Warm trays in a laboratory instrument have folding covers, and this fixed rear section lies loose in the deck while the next section hinges up from it under a hand force of about 5 N; 4,000 a year, in wax vapour at up to 75 °C. The datum is the hinge axis at mid-width: the next section is 3 mm thick with the axis in its underside, turns in a 3 mm radius between x -90.7 and 90.7, has 2.7 mm bores 13 mm deep in its ends for 2.5 x 20 mm pins knurled over 8 mm, and should come to rest a little past upright. The deck's recess has walls at x ±100 and y -57, a ledge at z -3 that is at least 4.9 mm wide, and two ribs on the ledge beyond x ±95.5, from y 3.3 to 5.7 and up to z -0.5; the deck's top, with which the cover lies flush, is at z 3.

It has to lie flush, stay put without screws and still lift out, so it is a plain 3 mm plate, moulded in PC-ABS, 198.5 mm wide.

At each corner a round barrel 6 mm across is centred on the underside. All four stand on the ledge, which brings the top level with the deck. The front pair are also the hinge's ears, and they lie 0.3 mm behind the deck's ribs. With the rear edge about 0.5 mm off the recess's wall, the leaf can't wander when the cover is pushed.

The ears are 8.25 mm wide, enough for the pins' 8 mm knurl in a 2.5 mm hole, and leave 0.3 mm beside the next section. Between them the front edge is set back 4 mm, 1 mm clear of the turning barrel. That edge is also the stop: the opened section's face meets it at 106 degrees, past upright, so it stays open.

The model, in CadQuery:

```python
"""Rear leaf."""

import cadquery as cq

LEAF_X = 99.25
LEAF_T = 3
EAR_X = 91
LEAF_Y = (183.5, 240, 321.5, 419.5)  # rear edge, hinge, knee, front bead
LEAF_GAP = 1
LEAF_PIN = (2.5, 20)

drilled = True

rear = LEAF_Y[0] - LEAF_Y[1] + LEAF_T

leaf = (
    cq.Workplane("XY")
    .polyline([
        (-LEAF_X, rear - LEAF_T),
        (LEAF_X, rear - LEAF_T),
        (LEAF_X, 0),
        (EAR_X, 0),
        (EAR_X, -LEAF_T - LEAF_GAP),
        (-EAR_X, -LEAF_T - LEAF_GAP),
        (-EAR_X, 0),
        (-LEAF_X, 0),
    ])
    .close()
    .extrude(LEAF_T)
)

barrels = (
    cq.Workplane("YZ", origin=(EAR_X, 0, 0))
    .pushPoints([(0, 0), (rear, 0)])
    .circle(LEAF_T)
    .extrude(LEAF_X - EAR_X)
)

part = leaf.union(barrels).union(barrels.mirror("YZ"))

if drilled:
    part = part.cut(cq.Workplane("YZ").circle(LEAF_PIN[0] / 2).extrude(LEAF_X, both=True))

result = part
```
